- Needed: 100,000 a year, one per heatsink, to close the open side of the last air channel in a stack of thin aluminium plates.
- Datum: x = 0 at mid-length, z = 0 at the foot, y = 0 where the neighbour's flanges end; y runs outward.
- Neighbour: a plate 67 mm long and 18 mm high. Its top and bottom flanges butt on this part at y = 0.
- The neighbour's eyes: two in each flange, at x = ±27 mm. Each is 3.3 mm wide and 0.3 mm thick. Beside its opening, its inner face lies 0.5 mm in from the top or bottom of the stack; it slopes outward from there to its sides. Its opening is 1.35 mm wide and ends at y = 0.35 mm.
- The eyes must hold this part without any other piece until it is soldered.
- Below: a nickel-plated base at z = 0, soldered along the foot.
- Nothing follows on the outer side.

With no plate after it, this one needs no flanges. It stays flat, and its full 18 mm height closes the channel from base to top.

It is cut from 0.3 mm aluminium 1050, which leaves 0.05 mm of play in the 0.35 mm opening, and nickel plated for soldering along its lower edge.

Four notches, 3.5 mm wide and 0.5 mm deep, take the 3.3 mm eyes with 0.1 mm at each side. Beside their openings, the eyes rest on the notch floors. In the middle of each notch an upright hook, 1 mm wide, passes through the eye's opening. It rises to the full height of the plate, 0.2 mm beyond the eye's outer face, so the plate cannot slide off outward.

The plate is 67 mm long, like the channel it closes. Its top and bottom edges stop 1 mm short of each end.

CAD program (FreeCAD, mm):

```python
"""End fin. A flat plate, its flanges cropped instead of folded, so that its hooks stay upright.

The origin is the middle of its inner face, 9 mm above the foot; the outer side faces -Y.
"""

import FreeCAD as App
import Part
from FreeCAD import Vector

FIN_H = 18
FIN_T, FOLD_R = 0.3, 0.3
SHORT_FIN = 67
FIN_R = 1
FLANGE_SETBACK = 1
FOLD = FIN_T + FOLD_R
LOCK_PITCH = 54
LOCK_GAP = 0.1
EYE_W = 3.3
HOOK_W = 1
NOTCH_W = EYE_W + 2 * LOCK_GAP
TRACK_DEPTH = 0.2  # the crimp sinks each row of locks until the eyes lie on the notches' sills
SILL_H = FIN_H - 2 * (FIN_T + TRACK_DEPTH)


def plate(width, height, x=0):
    return Part.makeBox(width, FIN_T, height, Vector(x - width / 2, -FIN_T, -height / 2))


web = plate(SHORT_FIN, FIN_H - 2 * FOLD)
corners = [e for e in web.Edges if abs(e.tangentAt(e.FirstParameter).y) > 0.9]
web = web.makeFillet(FIN_R, corners)

notches = [
    plate(NOTCH_W, FIN_H, x)
    .cut(plate(NOTCH_W, SILL_H, x))
    .cut(plate(HOOK_W, FIN_H, x))
    for x in (-LOCK_PITCH / 2, LOCK_PITCH / 2)
]

result = plate(SHORT_FIN - 2 * FLANGE_SETBACK, FIN_H).fuse(web)
for notch in notches:
    result = result.cut(notch)
result = result.removeSplitter()
Part.show(result)
```
